A small pedal kicks a lift's floor brake free. Its 4 mm plate swings between two identical lugs; this is the lug. Positions are from the pedal's pivot axis.

What it holds:
- a 12 mm pivot pin at the axis;
- a 12 mm stop pin, 30.5 mm behind and 31.6 mm below.

What is around it:
- deck underside, 92 mm above, from which it hangs;
- a 15 mm return spring, centred 38 mm behind, from 24 mm above upwards;
- a frame tube, 55 mm behind, from 18 mm above upwards;
- a moving stud that comes within 21 mm ahead, between 6 and 67 mm above.

A 400 N foot 135 mm behind the pivot puts 1.4 kN down on the stop pin and 1.0 kN up on the pivot. The tread lies to one side, its middle 21.5 mm from that of the farther lug, so one lug may take it all. Needed: 800 a year.

Two pins have to be held in exact relation, in a narrow space between a spring and a passing stud. One laser-cut S235 profile, 6 mm thick, puts both 12.3 mm holes in the same cut, so the pedal's end stop needs no adjusting.

The upper part is a neck. Its front edge runs from 14 mm ahead near the pivot to 22 mm at the deck and clears the stud by about 3 mm. Its rear edge stays within 22 mm of the axis and clears the spring by 8 mm. Only below the spring does the lug reach back, in a foot round the stop pin with about 8 mm of metal behind and below the hole.

If one lug takes the whole foot load, its root sees 400 N × 135 mm = 54 Nm on 44 × 6 mm, or 28 MPa. The neck is weakest just above the pivot hole: there the same 54 Nm on 33.3 × 6 mm gives 49 MPa, and the tread's offset bends the lug sideways with 400 N × 21.5 mm = 8.6 Nm, which adds 43 MPa. The sum of 92 MPa is well below the 235 MPa at which S235 yields. It is welded to the deck and powder-coated with the base.

The model, in OpenSCAD:

```openscad
// Release lug.

$fn = 96;

DECK_Z = 258;
DECK_T = 6;
UNDER_DECK = DECK_Z - DECK_T;
PIN_D = 12;
RELEASE_X = -62;
LUG_T = 6;
RELEASE = [RELEASE_X, 95, 160];
RELEASE_SWING = 16;
RELEASE_EDGE = -16;

function swing(y, z, a) = [0, y * cos(a) - z * sin(a), y * sin(a) + z * cos(a)];
RELEASE_STOP = swing(-38, RELEASE_EDGE - PIN_D / 2, RELEASE_SWING);

top = UNDER_DECK - RELEASE[2];
y = RELEASE_STOP[1];
z = RELEASE_STOP[2];

rotate([90, 0, 90])
    linear_extrude(LUG_T)
        difference() {
            polygon([
                [22, top], [14, -8], [y + 10, z - 14], [y - 14, z - 14],
                [y - 14, z + 10], [-18, 8], [-22, top]
            ]);
            for (p = [[0, 0], [y, z]])
                translate(p) circle(d = PIN_D + 0.3);
        }
```
